Cables run through the middle of a robot joint while the motor shaft spins round them at up to 3,800 rpm. We need the tube that parts the two. It turns with the joint's output and also drives the output encoder.

Heights are from the output flange's outer face. The flange has a 16 mm hole through a web 5 mm thick. The hollow motor shaft, bored 18 mm, runs from 6 to 102.5 mm. The encoder ring, bored 16 mm and locked by its own M2 set screw, must rest at 103 mm and reaches to 112.5; its own ball bearing centres it, and its height sets a sensor gap of 0.6 mm. A fixed circuit board with an 18 mm hole lies from 116.8 to 118.4 mm. Plugs need a clear bore of 14 mm, and a snap bush for a 14 mm hole covers the upper lip.

Loads are only bearing drag and cable twist. Dry inside. 2,400 a year.

The bore is given as 14 mm and the shaft's as 18, which leaves 2 mm a side for wall and air. I take a 17 mm outside: 1.5 mm of wall and 0.5 mm of running gap.

Drawn 6061 tube already has this form, so only the ends are turned. The foot is reduced to 15.94 mm over 5 mm and bonded into the flange's web; its shoulder sets the height. The loads are too small to need a screw.

At 103 mm a second shoulder carries the encoder ring, on a seat of 15.96 mm. The 98 mm between the two shoulders is the length that sets the sensor gap, so it is the one to hold closely.

The tube ends at 119 mm, just above the circuit board, so that the turning cables leave it clear of the board's fixed edge. The wall at the head is still 0.98 mm, enough for the bush and a small set screw's pressure.

CAD program (CadQuery, mm):

```python
"""Large central tube. The output flange's outer face lies at z = -85, and the tube rises from it along +z."""

import cadquery as cq

out, spigot, web = 75, 10, 5
face = -out - spigot  # outer face of the output flange
SLIP = 0.03
TUBE_R = 8.5
TUBE_BORE_R = 7
TUBE_SEAT_R = 8
TUBE_TOP = 34
SHAFT_TOP = 17.5


def central_tube_section():
    """It runs clear of the motor shaft. Its upper shoulder carries the output encoder's ring."""
    foot, head = TUBE_SEAT_R - SLIP, TUBE_SEAT_R - RING_PLAY
    return (
        cq.Workplane("XZ")
        .polyline([
            (TUBE_BORE_R, face),
            (foot - 0.3, face), (foot, face + 0.3),
            (foot, face + web), (TUBE_R, face + web),
            (TUBE_R, OUTPUT_RING_Z), (head, OUTPUT_RING_Z),
            (head, TUBE_TOP - 0.3), (head - 0.3, TUBE_TOP),
            (TUBE_BORE_R + 0.4, TUBE_TOP), (TUBE_BORE_R, TUBE_TOP - 0.4),
        ])
        .close()
    )


OUTPUT_RING_Z = SHAFT_TOP + 0.5
RING_PLAY = 0.02

result = central_tube_section().revolve(360, (0, 0, 0), (0, 1, 0))
```
